A motor behind a robot's elbow turns the tool flange through this long shaft, which runs inside a second, hollow shaft of 10 mm bore. Distances are from the wrist centre. Ball bearings of 8 mm bore carry it at 56 to 63 mm and 788 to 795 mm. A needle bearing without an inner ring, also for 8 mm, runs on it at 112 to 120 mm. A gear with an 8 mm bore sits at 63 to 85 mm and is held by a 2.5 mm cross pin at 68 mm. The belt pulley's M4 set screws press at 780 mm. Peak torque is 1.25 N m, top speed about 1,170 rpm, and the gears beyond it reduce 12:1. Make 400 a year.

The needles run directly on the shaft, so its surface must be hard and ground. Bought hardened 8 mm shafting has both; it is cut to 738 mm with an abrasive wheel, as its skin would blunt a saw, and needs no turning.

Torsion is mild: 16 × 1,250 / (π × 8³) = 12 MPa. Over the 712 mm between gear pin and pulley it twists 1.6° at peak, or 0.13° at the flange after the 12:1 gears. Between the needles and the rear bearing its first whirling speed is about 2,100 rpm, above the 1,170 rpm it reaches. That takes both ends as free to tilt, which is on the safe side. In fact the needles and the front ball bearing hold the front end straight, so its own weight of 0.0039 N/mm bends it 0.0039 × 675⁴ / (185 × 206,000 × 201) = 0.1 mm there. The belt bends it more: on the pulley's pitch radius of 9.55 mm, peak torque means a pull of 1,250 / 9.55 = 130 N, 11 mm from the middle of the rear bearing. With the front end held, that adds 130 × 11 × 675² / (27 × 206,000 × 201) = 0.6 mm. Together they stay within the 1 mm gap to the hollow shaft, but only by about 0.3 mm, so the belt must be set no tighter than peak torque needs.

Apart from the chamfered ends, only two features are added. A 2.5 mm hole, 11.5 mm from the front end, takes the cross pin. A flat 6 mm long and 0.3 mm deep gives one set screw a seat and keeps its burr below the surface that the pulley slides over.

A 0.5 mm chamfer is ground on each end. The rear end goes in through the needle bearing, and if it were square and sharp it would damage the needles and cage. Just ahead of them it passes through the hollow shaft's gear, whose 8.5 mm bore lets it lie (8.5 − 8) / 2 = 0.25 mm off centre; the chamfer is twice that, so it still leads the shaft in. The front chamfer does the same for the pinned gear and the front ball bearing.

The part in FreeCAD (millimetres):

```python
"""Inner shaft. z runs to the rear along it; the wrist centre is at z = -720."""

import FreeCAD as App
import Part
from FreeCAD import Vector

FOREARM = 720
BELT_Y = (46.5, 60.3)
FLAT_Y, FLAT_L, FLAT_DEPTH = BELT_Y[1], 6, 0.3  # under the pulleys' screws
PILOT_SEAT = 56
INNER_SHAFT = (PILOT_SEAT - FOREARM + 0.5, 74.5)
CROSS_PIN_Y = 68

X = Vector(1, 0, 0)


def pulley_flat(d, z):
    """The piece to mill off a round for a flat."""
    return Part.makeBox(10, 40, FLAT_L, Vector(d / 2 - FLAT_DEPTH, -20, z - FLAT_L / 2))


shaft = Part.makeCylinder(8 / 2, INNER_SHAFT[1] - INNER_SHAFT[0], Vector(0, 0, INNER_SHAFT[0]))
ends = [e for e in shaft.Edges if isinstance(e.Curve, Part.Circle)]
shaft = shaft.makeChamfer(0.5, ends)  # the rear end's chamfer leads it through the needle bearing
shaft = shaft.cut(Part.makeCylinder(2.5 / 2, 10, Vector(-5, 0, CROSS_PIN_Y - FOREARM), X))
shaft = shaft.cut(pulley_flat(8, FLAT_Y))

result = shaft
Part.show(result)
```
